A carton gripper needs one piece that joins its frame to the robot's tool neck. All places count from the neck's axis: the neck ends in a flat Ø80 face with a Ø40 bore; a rotary union round it, flush with that face, has three M4 threads on Ø94 and hands over an 8 mm hose and a 6 mm lead 47 mm from the axis. On the other side lie two 30 mm slotted aluminium rails, centred 140 mm to each side, and a vacuum ejector 85 mm to one side, with two through holes for M5, 72 mm apart. Cartons of 23 kg are moved at up to 2 g, and 1,500 grippers are built a year.

Every neighbour offers a flat face, so a flat plate joins them all. It is laser-cut from 10 mm 6061 aluminium, then drilled and tapped in a jig, with its rim chamfered on both sides.

At 310 mm it reaches the rails' outer faces, and it is 160 mm wide. If one rail took the whole 450 N, 100 mm beyond the neck's edge, the plate would see 45 Nm / 2,600 mm³ = 17 MPa. The thickness also gives room for threads: four M6 for the rails, 110 mm apart along each, and two M5 for the ejector, so no nuts are needed above.

Six M8 screws on Ø60 hold it to the neck, between bore and rim. Three 4.5 mm holes take the union's screws, and an 18 mm hole lets hose and lead through. There is a 24 mm hole in the centre.

CAD program (FreeCAD, mm):

```python
"""Gripper plate. z runs from the neck's face toward the rails, which hang below it in use."""

import math
import FreeCAD as App
import Part
from FreeCAD import Vector


def polar(r, angle):
    return r * math.cos(math.radians(angle)), r * math.sin(math.radians(angle))


def bolt_circle(d, count, first=0):
    return tuple(polar(d / 2, first + 360 * k / count) for k in range(count))


def corners(w, h, x=0, y=0):
    return tuple((x + i * w / 2, y + j * h / 2) for i, j in ((1, 1), (-1, 1), (-1, -1), (1, -1)))


EDGE_BREAK = 1
CLEAR = {3: 3.2, 4: 4.5, 5: 5.5, 6: 6.6, 8: 9, 10: 11, 12: 13.5, 16: 17.5, 24: 26}
ADAPTER_BORE = 40
PROFILE = 30
FRAME_W = 310
PLATE_L = 160
PLATE_T = 10
PLATE_CORNER = 8
# each joint's screws: thread size and points
PLATE_SCREWS = 8, bolt_circle(60, 6, 30)
RAIL_PITCH = FRAME_W - PROFILE
RAIL_SCREWS = 6, corners(110, RAIL_PITCH)
EJECTOR_Y = 85
EJECTOR_SCREWS = 5, ((-36, EJECTOR_Y), (36, EJECTOR_Y))
SWIVEL_OUTLET = (-47, 0)
OUTLET_D = 18
SWIVEL_SCREWS = 4, bolt_circle(94, 3)


def hole(d, x=0, y=0):
    return Part.makeCylinder(d / 2, PLATE_T + 2, Vector(x, y, -1))


PLATE_TAPS = RAIL_SCREWS, EJECTOR_SCREWS

plate = Part.makeBox(PLATE_L, FRAME_W, PLATE_T, Vector(-PLATE_L / 2, -FRAME_W / 2, 0))
upright = [e for e in plate.Edges if abs(e.CenterOfMass.z - PLATE_T / 2) < 0.01]
plate = plate.makeFillet(PLATE_CORNER, upright)
rims = [e for e in plate.Edges if abs(e.CenterOfMass.z - PLATE_T / 2) > 0.01]
plate = plate.makeChamfer(EDGE_BREAK, rims)

holes = [hole(ADAPTER_BORE - 16), hole(OUTLET_D, *SWIVEL_OUTLET)]
for m, points in (PLATE_SCREWS, SWIVEL_SCREWS):
    holes += [hole(CLEAR[m], *p) for p in points]
for m, points in PLATE_TAPS:
    holes += [hole(m, *p) for p in points]

result = plate.cut(holes)
Part.show(result)
```
